Design the cap that closes the nose of a small camera drone above its camera and carries two lamp windows. Measured from the floor under the rotors' centre (x left, y aft, z up, mm), it stands round a body deck whose underside is at z 44.5 and rises forward at 36° from y -74.5. Two 1.4 x 5 mm tapping screws come up through deck posts that end at (±5.5, -76.5, 49). Behind, it meets a 0.95 mm thick top shell along a line from (±15.5, -73.5) to (±32.5, -58.8); the shell's edge stands 0.15 mm behind that line. The shell is flat at z 58 out to x ±19.5 and falls at 14° beyond, to sides that lean in by 2° from x ±29.95 at z 44.5. Lamps at (±21.6, -68.8, 49) shine 45° outward through openings about 20.5 x 9 mm, centred at (±22, -75.5, 51). Above z 54 the propellers sweep circles of 64.3 mm radius about (±92, -84). The propellers reach 65 mm further forward than the nose, but it must take the knock of what comes between them, such as a branch. 100,000 are needed a year.

The two window openings face 45° left and right, so neither can be formed by the mould's main pull. Each gets a slide, and the cap lies turned by 45° in the tool so that both slides run square to it.

It is ABS with a 1.2 mm wall, as it must take the knock of a branch that comes between the propellers. A 22 mm wide tab on its rear edge reaches 2.3 mm under the top shell to hold that edge down. The tab's top at z 56.79 lies 0.26 mm below the shell's underside and 0.15 mm below its rounded front edge, so the cap's edge can lift by 0.15 mm before the tab catches; with its top at z 56.7 that would be 0.24 mm. The 0.15 mm is left for moulding spread, as a tab that stands too high would prop the shell up. Two screws near the front are then enough; they enter 3.2 mm bosses with 1.1 mm cored holes.

The wall goes down outside the deck and ends level with its underside, following the 36° rise. Cap and shell each stop 0.15 mm short of the seam line, and the 0.3 mm between them allows for moulding spread.

CAD program (build123d, mm):

```python
"""Nose cap."""

from functools import cache
from math import cos, radians, sin, tan
from build123d import *

UP = (0, 0, 1)
SIDES = (1, -1)  # left, right
WALL = 1.2
DRAFT = 0.7
GAP = 0.15  # between mouldings
SMALL_PILOT = 1.1
SMALL_BOSS = 3.2
TOP = 58
CHIN = 44.5
SEAM = 34.5
NOSE = -83.2
ROOF = [((0, 0, TOP), 0, 90), ((0, 0, TOP), 90, 84.2), ((19.5, 0, TOP), 0, 76)]
FRONT_FACETS = (*ROOF, ((30.3, 0, SEAM), 0, 2), ((30.3, -19, SEAM), 40, 2), ((0, -73.5, TOP), -90, 61), ((0, NOSE, 51), -90, 5),
                ((30, -69.5, 46), -45, 18), ((15.5, -73.5, TOP), -45, 58))
FRONT_ROUND = 3.5
CAP_SEAM = [(15.5, -73.5), (32.5, -58.8)]
CHIN_RISE_Y, CHIN_RISE = -74.5, 36
WINDOW_AT = (22, -75.5, 51)
WINDOW_TOP = [(-10.2, 1.0), (-5, 3.2), (1, 4.2), (6, 3.9), (9.6, 1.4), (10.3, -1.5)]
WINDOW_FOOT = [(10.3, -1.5), (8.5, -4.0), (4, -4.7), (-1, -3.9), (-6, -1.6), (-10.2, 1.0)]
CAP_SCREW, CAP_SCREW_Z = (5.5, -76.5), 49
TAB_TOP = 56.79  # 0.15 below the rounded front edge of the upper shell's underside


def peg(at, d, length, way=UP, draft=DRAFT, mode=Mode.ADD):
    """A round boss that is d across at its start and narrows by the draft along its way."""
    plane = Plane(at, z_dir=way)
    end = d / 2 - length * tan(radians(draft))
    add(Solid.make_cone(d / 2, end, length, plane) if draft else Solid.make_cylinder(d / 2, length, plane), mode=mode)


def bore(at, d, length, way=UP, draft=0):
    peg(at, d, length, way, draft, Mode.SUBTRACT)


def pilot(at, d, depth, way=UP):
    """The cored hole of a tapping screw, with its lead-in."""
    bore(at, d, depth, way, 0.5 if depth > 7 else 0)
    bore(at, d + 0.5, 0.3, way, 45)


def outline(points, r=0):
    with BuildSketch() as sketch:
        Polygon(*points, align=None)
        if r:
            fillet(sketch.vertices(), r)
    return sketch.face()


def prism(face, z0, z1, draft=0, mode=Mode.ADD, plane=Plane.XY):
    """The face raised (or sunk) from z0 to z1 of the plane, narrowing by the draft."""
    solid = extrude(face, amount=abs(z1 - z0), taper=draft, mode=Mode.PRIVATE).solid()
    if solid.center().Z * (z1 - z0) < 0:
        solid = solid.mirror(Plane.XY)
    add(plane.offset(z0) * solid, mode=mode)


def slab(x, y, z, draft=0, r=0, mode=Mode.ADD, plane=Plane.XY):
    """A block between two x, two y and from the first z to the second."""
    prism(outline([(x[0], y[0]), (x[1], y[0]), (x[1], y[1]), (x[0], y[1])], r), *z, draft, mode, plane)


def about(middle, size):
    return middle - size / 2, middle + size / 2


def both(half):
    """A left half's corners, closed by their mirror images."""
    return [*half, *[(-x, y) for x, y in reversed(half)]]


def pairs(*places):
    return [(s * x, y) for x, y in places for s in SIDES]


def way(heading, rise=0):
    return Vector(cos(radians(heading)) * cos(radians(rise)), sin(radians(heading)) * cos(radians(rise)), sin(radians(rise)))


def faceted(facets, r, inset):
    """A block cut back to its facets, with every edge rounded."""
    with BuildPart() as block:
        with Locations((0, 0, 50)):
            Box(100, 220, 60)
        for (x, y, z), heading, rise in facets:
            for s in SIDES if x else SIDES[:1]:
                n = way(heading if s > 0 else 180 - heading, rise)
                split(bisect_by=Plane(Vector(s * x, y, z) - n * r, z_dir=n), keep=Keep.BOTTOM)
        offset(amount=r - inset, kind=Kind.ARC)
    return block.part


@cache
def nose_skin(inset=0):
    return faceted(FRONT_FACETS, FRONT_ROUND, inset)


def cap_plan(grow):
    (x0, y0), (x1, y1) = CAP_SEAM
    return outline(both([(x0 - 0.4 * grow, y0 + grow), (x1, y1 + 1.3 * grow), (x1, NOSE - 5)]))


def chin_profile(z0, z1):
    """What lies between z0 and z1 above the chin's underside, which rises toward the nose."""
    rise, lean = 14 * tan(radians(CHIN_RISE)), tan(radians(CHIN_RISE / 2))
    line = lambda z: [(-50, CHIN + z), (CHIN_RISE_Y + min(z, 5) * lean, CHIN + z), (CHIN_RISE_Y - 14 + min(z, 5) * lean, CHIN + z + rise)]
    return outline([*line(z0), *reversed(line(z1))])


def window_plane(side):
    x, y, z = WINDOW_AT
    return Plane((side * x, y, z), x_dir=way(45 * side), z_dir=way(-90 + 45 * side))


def window_plan(side, inset=0):
    fit = lambda points: [(side * u * (1 - inset / 8), v * (1 - inset / 4.5)) for u, v in points]
    with BuildSketch() as leaf:
        with BuildLine():
            Spline(*fit(WINDOW_TOP), tangents=((side, 0.5), (0, -1)))
            Spline(*fit(WINDOW_FOOT), tangents=((0, -1), (-side, 0.7)))
        make_face()
    return leaf.face()


@cache
def cap_room():
    with BuildPart() as room:
        add(nose_skin(WALL))
        for x, y in pairs(CAP_SCREW):
            bore((x, y, CAP_SCREW_Z), SMALL_BOSS, 9, UP, -DRAFT)
    return room.part


def nose_blank():
    """The nose cap without its windows."""
    with BuildPart() as tab:  # reaches under the upper shell
        slab(about(0, 22), (CAP_SEAM[0][1] - 3, CAP_SEAM[0][1] + 2.5), (TOP - WALL - 1.2, TAB_TOP))
        slab(about(0, 22), (CAP_SEAM[0][1] - 3, CAP_SEAM[0][1] - GAP), (TAB_TOP, TOP))
        add(nose_skin(WALL / 2), mode=Mode.INTERSECT)
    with BuildPart() as cap:
        add(nose_skin())
        add(cap_room(), mode=Mode.SUBTRACT)
        prism(cap_plan(-GAP), SEAM, TOP + 1, mode=Mode.INTERSECT)
        prism(chin_profile(0, 20), -40, 40, mode=Mode.INTERSECT, plane=Plane.YZ)
        add(tab.part)
        for x, y in pairs(CAP_SCREW):
            pilot((x, y, CAP_SCREW_Z), SMALL_PILOT, 5.5)
    return cap.part


with BuildPart() as cap:
    add(nose_blank())
    for s in SIDES:
        prism(window_plan(s), -6, 4, mode=Mode.SUBTRACT, plane=window_plane(s))

result = cap.part
```
